A pressure-sensitive rubber edge guards the back of an AGV that reverses at up to 0.1 m/s with 175 kg in all. Design what holds it to the lower rear cover, which is also the battery's door and comes off with the edge in place. The cover is 2 mm sheet, 480 mm wide, with vertical corners of 90 mm outside radius. Behind it, the base plate's edge backs it from 30 to 40 mm above the floor; above that, nuts and a 3 mm cable can go through, except from 106 to 132 mm to each side of the middle, where steel brackets stand against the sheet. The edge is 34 mm high, centred 47 mm above the floor, and its barbed foot snaps into a groove with a 10 mm mouth that widens to 15 mm behind 1.5 mm lips, 4.5 mm deep in all. It must cover at least 190 mm to each side of the middle. Five are needed yearly.

The rubber's foot needs a constant groove along its whole length, which is an extruded section's natural shape. I take a C-rail of 6063-T6, 35 mm high and 8 mm thick, and bend it; five a year would not pay for a die of our own.

The rail turns 25° into each corner and runs on straight for 20 mm, which covers about 210 mm to each side. Its inside radius is 88 mm on the cover's 90 mm corner, so the bend stands slightly off the sheet and doesn't rock on it.

Four countersunk M4 screws sit at 55 and 142 mm to each side, 59 mm above the floor. There the heads fit between the groove and the rail's upper edge, under the rubber, and the nuts clear the base plate and the brackets. A bump passes through the door into the plate's edge, with only ½ × 175 × 0.1² = 0.9 J to absorb. The cable leaves by a 7 mm hole in the groove's floor.

The model, in FreeCAD:

```python
"""Rear bumper rail. Comes off with the battery's door, which bears on the base plate's edge behind it.
Drawn at the vehicle's front end (-y), with z = 0 on the floor; it is turned half round, about the vertical through the vehicle's middle, to its place at the back."""

import math
import FreeCAD as App
import Part
from FreeCAD import Vector

HALF_W = 240
HALF_L = 360
BUMPER_Z = 47
RAIL_H = 35
RAIL_T = 8
RAIL_CORNER = 88
GROOVE_MOUTH = 10
GROOVE_W = 15
GROOVE_LIP = 1.5
GROOVE_DEPTH = 4.5
EDGE_LEAD_HOLE = 7
REAR_WRAP, REAR_TAIL, REAR_RAIL_SCREW_X, REAR_RAIL_SCREW_Z = 25, 20, (55, 142), 59  # the rear edge turns so many degrees round each corner, and runs on straight
REAR_LEAD_X = 142
CLEAR = {3: 3.4, 4: 4.5, 5: 5.5, 6: 6.6, 8: 9, 10: 11}
SINK = 2.24
BACK = Vector(0, 1, 0)
SIDES = (1, -1)

REAR_EDGE_LEAD = Vector(-REAR_LEAD_X, -(HALF_L + RAIL_T - GROOVE_DEPTH), BUMPER_Z)
REAR_RAIL_SEATS = [Vector(s * x, -HALF_L - RAIL_T, REAR_RAIL_SCREW_Z) for x in REAR_RAIL_SCREW_X for s in SIDES]


def holes(places, d, depth):
    return [Part.makeCylinder(d / 2, depth, place, BACK) for place in places]


def cleared(places, size, depth):
    return holes(places, CLEAR[size], depth)


def countersunk(places, size, depth):
    sinks = [Part.makeCone(SINK * size / 2, CLEAR[size] / 2, (SINK * size - CLEAR[size]) / 2, place, BACK) for place in places]
    return cleared(places, size, depth) + sinks


def bumper_path(wrap, tail, depth, z):
    """A line at a depth behind the rail's outer face: across the front, so many degrees round each corner, and straight on for the tail."""
    radius, turn = RAIL_CORNER + RAIL_T - depth, math.radians(wrap)
    centre = Vector(HALF_W - RAIL_CORNER, -HALF_L + RAIL_CORNER, z)

    def on_corner(angle):
        return centre + Vector(radius * math.sin(angle), -radius * math.cos(angle), 0)

    first, middle, last = on_corner(0), on_corner(turn / 2), on_corner(turn)
    end = last + Vector(tail * math.cos(turn), tail * math.sin(turn), 0)
    right = [end, last, middle, first]
    left = [Vector(-p.x, p.y, p.z) for p in right]
    edges = [
        Part.LineSegment(right[0], right[1]).toShape(),
        Part.Arc(right[1], right[2], right[3]).toShape(),
        Part.LineSegment(right[3], left[3]).toShape(),
        Part.Arc(left[3], left[2], left[1]).toShape(),
        Part.LineSegment(left[1], left[0]).toShape(),
    ]
    return edges, right[0], left[0]


def rail_band(wrap, tail, outer, inner, height):
    """A band that follows the rail between two depths, centred on the bumper's height."""
    z = BUMPER_Z - height / 2
    front, front_right, front_left = bumper_path(wrap, tail, outer, z)
    back, back_right, back_left = bumper_path(wrap, tail, inner, z)
    left_end = Part.LineSegment(front_left, back_left).toShape()
    right_end = Part.LineSegment(back_right, front_right).toShape()
    outline = Part.Wire(front + [left_end] + back[::-1] + [right_end])
    return Part.Face(outline).extrude(Vector(0, 0, height))


def bumper_rail(wrap, tail, screws, lead):
    """A C-rail."""
    rail = rail_band(wrap, tail, 0, RAIL_T, RAIL_H)
    rail = rail.cut(rail_band(wrap, tail, 0, GROOVE_LIP, GROOVE_MOUTH))
    rail = rail.cut(rail_band(wrap, tail, GROOVE_LIP, GROOVE_DEPTH, GROOVE_W))
    for tool in countersunk(screws, 4, RAIL_T) + holes([lead], EDGE_LEAD_HOLE, RAIL_T):
        rail = rail.cut(tool)
    return rail.removeSplitter()


result = bumper_rail(REAR_WRAP, REAR_TAIL, REAR_RAIL_SEATS, REAR_EDGE_LEAD)
Part.show(result)
```
